Four of these hang a liquid tank under the hub of a drone. Take the tank bolt as datum, at the top face of the tank; up and away from the aircraft's centre are positive.

Lower end: an M5 bolt comes up through the tank's ledge, with a nut on top. The ledge runs 17 mm outward and 18 mm to one side, with its edges rounded to 8 mm. Upper end: an M4 bolt passes down through the hub's lower plate, whose underside is 130 mm up. That bolt is 61 mm inward, and its nut goes on from below.

The full tank weighs 11.3 kg, and a 2 g landing puts about 55 N on each hanger. Pump and hoses share the space between tank and hub, so keep it slim. Spray mist and rinse water. 1,200 a year.

The two bolts are 61 mm out of line, so the hanger is a Z: a foot on the tank, a leaning web and a flange under the hub. One strip with two bends does it. 5052-H32 bends without cracking and stands the mist.

Suppose one end took the whole moment: 55 N × 61 mm = 3.4 N m. On a strip 34 × 3 mm, less the 5.5 mm bolt hole, that is about 79 MPa against about 190 at yield. In practice both ends share it.

The web leans only about 10°, because the foot runs 20 mm inward from its bolt and the top flange 18 mm outward from its own. That leaves both nuts room for a spanner beside the bends, which have a 4 mm inside radius. The foot ends 11 mm outside the tank bolt, within the ledge. The free corners are rounded to 5 mm to spare hoses and hands.

The model, in build123d:

```python
"""Hanger. Origin on the tank bolt's axis, in the underside of the foot; y points away from the frame's middle."""

from build123d import *

TANK_BOLT_Y = 127
HANGER_H, HANGER_W, HANGER_T, HANGER_BEND, HANGER_CORNER, HANGER_HOLES = 130, 34, 3, 4, 5, (5.5, 4.5)
HANGER_TOP_Y, HANGER_FOOT, HANGER_TOE, HANGER_FLANGE = 66, 20, 11, 18
HANGER_REACH = TANK_BOLT_Y - HANGER_TOP_Y
HANGER_PATH = [(HANGER_TOE, HANGER_T / 2), (-HANGER_FOOT, HANGER_T / 2), (HANGER_FLANGE - HANGER_REACH, HANGER_H - HANGER_T / 2), (-HANGER_REACH - HANGER_TOE, HANGER_H - HANGER_T / 2)]

with BuildPart() as part:
    with BuildSketch(Plane.YZ):
        with BuildLine() as middle:
            FilletPolyline(*HANGER_PATH, radius=HANGER_BEND + HANGER_T / 2)
        trace(middle.line, HANGER_T)
    extrude(amount=HANGER_W / 2, both=True)
    ends = part.edges().filter_by(Axis.Z).group_by(Axis.Y)
    fillet(ends[0] + ends[-1], HANGER_CORNER)
    for y, d in zip((0, -HANGER_REACH), HANGER_HOLES):
        with Locations((0, y)):
            Hole(d / 2)

result = part.part
```
